Dust must stay out of the cargo bay where the closed doors pass its top and bottom edges. The seal sits on a flat, powder-coated steel face, 384 mm long between two upright seals that it should meet. The closed doors' inner faces stand 3.5 mm in front of that face; allow for a millimetre of variation. The strip of face that is free for it is 14 mm high.

The doors are light and held by small latch bolts, so the seal may push back with no more than 1 N over its length. It is a dust seal; water pressure does not occur. It should last for years of daily opening and wiping, and be replaceable without tools. Top and bottom take one each, which makes 600 a year.

A solid or foam strip squeezed from 5 to 3.5 mm would push far harder than 1 N, so the seal works by bending. Its section is a V: a foot 8 mm wide and 1.5 mm thick, and a lip 0.43 mm thick that stands out to 5 mm. The door bends the lip by 1.5 mm, which leaves contact if the gap grows by a millimetre.

As a thin strip about 8 mm long in soft rubber (5 MPa), and a third stiffer because so wide a strip can't curl crosswise as it bends, the lip needs about 0.4 N per metre, so 0.16 N over its 400 mm. But a door that stands a millimetre closer leaves only 1 mm between itself and the foot. The lip then lies flat on the door, only its first 4 mm or so still bend, and it pushes with about 2 N per metre, so 0.8 N in all; the rubber must be no stiffer. That is why GASKET_WALL is 0.4: at 0.6 the lip would be about 0.65 mm thick and push with about 10 N per metre there, so 4 N in all, which misses the 1 N.

The section is constant, so it is extruded and cut to length. EPDM keeps its spring and stands common cleaners. The foot is self-adhesive, so the strip is pulled off and replaced by hand. Its ends are 45° mitres, 384 mm apart over the inner edge and 400 mm over the outer one, to which the lip points; their tips lie on the uprights, flush with the steel face. Square ends would butt against the upright seals, whose slanting lip would leave a wedge up to 1.8 mm high open to dust at each corner. The mitres are cut with the lip held down to 3.5 mm over the foot's back, as the shut door holds it: its tip moves out by about half a millimetre as it bends, and a mitre cut with the lip free would open there.

The designer of the upright seals is asked for the same section, with a GASKET_WALL of 0.4, and the same mitres, 818 mm apart over the outer edge. All four strips are stuck on with their lips pointing away from the bay, so the top one is this same strip turned half round.

The part in build123d (millimetres):

```python
"""Cross gasket."""

from build123d import *

BAY_X = 192
GASKET_W = 8
GASKET_T = 5
GASKET_WALL = 0.4


def lip_section(w, t, wall):
    """A V of rubber: a self-adhesive foot, and a thin lip that the door bends aside with about 0.4 N a metre. The slanting lip comes out about 0.43 thick for a wall of 0.4."""
    a, b, foot = w / 2, t / 2, 0.3 * t
    with BuildSketch() as section:
        Polygon((a, b), (-a, b), (-a, b - foot - wall / 2), (a - wall / 2, -b), (a, wall - b), (1.6 * wall - a, b - foot), (a, b - foot), align=None)
    return section.sketch


def gasket(length, w, t, wall):
    """Mitred at 45 degrees; the length is that of its outer edge, to which the lip points."""
    middle = (length - w) / 2  # half the length, in the middle of the width
    with BuildPart() as strip:
        extrude(lip_section(w, t, wall), amount=length, both=True)
        # Cut with the lip held down as by the shut door; when free, its tip is then half a millimetre longer at each end than drawn
        with BuildSketch(Plane.XZ):
            Polygon((-w, w - middle), (w, -w - middle), (w, middle + w), (-w, middle - w), align=None)
        extrude(amount=t, both=True, mode=Mode.INTERSECT)
    return strip.part


result = gasket(2 * (BAY_X + GASKET_W), GASKET_W, GASKET_T, GASKET_WALL)
```
